Valves leave us dry and clean inside and must reach the installer that way. Design a throw-away closure for the two copper pipe sockets on each valve: 100,000 a year, as cheap as possible.

Each socket is 15.98 mm in bore, within 0.05 mm either way, 12.5 mm deep and 18 mm outside, with a 0.4 mm chamfer at its mouth. The closure has to stay in through packing and transport, come out with bare fingers, leave nothing behind and not mark the copper. It should be impossible to overlook before brazing. Outside the mouth it may take up 5 mm of length.

An injection moulded cup in LDPE is cheap at this number and soft enough not to scratch copper. Red makes it hard to miss.

The shank is 15.95 mm at the flange and tapers by 0.6 degrees a side over its 8 mm length, so it leaves the mould and starts easily in the socket. The shank hardly grips. A rounded ring 3 mm behind the flange does: at 16.36 mm it is 0.38 mm larger than the socket, and the 1.3 mm wall gives way behind it. One narrow ring copes with the socket's tolerance better than a tight shank would.

The flange is 20.5 mm across and 1.6 mm thick. It overhangs the socket by 1.25 mm all round, enough for a fingernail. The cup is closed at its inner end and open outward, which keeps the wall even.

CAD program (OpenSCAD, mm):

```openscad
// Dust plug. A cup at its free size that points to -z, with its flange on z = 0.

$fn = 96;

DRAFT = 3;
CHAMFER = 0.4;
PLUG_D = 20.5;
PLUG_T = 1.6;
PLUG_SHANK = 15.95;
PLUG_L = 8;
PLUG_WALL = 1.3;
PLUG_DRAFT = 0.6;
// the ring that grips the socket
RIB_D = 16.36;
RIB_R = 0.7;
RIB_Z = -3;

tip = PLUG_SHANK / 2 - PLUG_L * tan(PLUG_DRAFT);
bore = PLUG_SHANK / 2 - PLUG_WALL;
floor_r = bore - PLUG_L * tan(PLUG_DRAFT);
floor_z = PLUG_WALL - PLUG_L;
rim = PLUG_D / 2 - PLUG_T * tan(DRAFT);

function unit(v) = v / norm(v);

// Arc of radius r that rounds the corner b between its neighbours a and c.
function fillet(a, b, c, r, steps = 24) =
    let (
        u = unit(a - b),
        v = unit(c - b),
        half = acos(u * v) / 2,
        inward = unit(u + v),
        centre = b + inward * r / sin(half),
        middle = atan2(-inward[1], -inward[0]),
        sweep = sign(cross(u, v)) * (90 - half)
    )
    [for (i = [0:steps])
        let (angle = middle + sweep * (1 - 2 * i / steps))
        centre + r * [cos(angle), sin(angle)]];

module section() {
    // each corner with its fillet radius
    corners = [
        [[0, -PLUG_L], 0],
        [[tip, -PLUG_L], PLUG_WALL],
        [[PLUG_SHANK / 2, 0], CHAMFER],
        [[PLUG_D / 2, 0], 0],
        [[rim, PLUG_T], CHAMFER],
        [[bore, PLUG_T], CHAMFER],
        [[floor_r, floor_z], CHAMFER],
        [[0, floor_z], 0],
    ];
    n = len(corners);

    polygon([
        for (i = [0:n - 1])
            let (p = corners[i][0], r = corners[i][1])
            each r > 0
                ? fillet(corners[(i + n - 1) % n][0], p, corners[(i + 1) % n][0], r)
                : [p]
    ]);
}

module rib() {
    translate([RIB_D / 2 - RIB_R, RIB_Z])
        circle(r = RIB_R);
}

module plug() {
    rotate_extrude()
        union() {
            section();
            rib();
        }
}

plug();
```
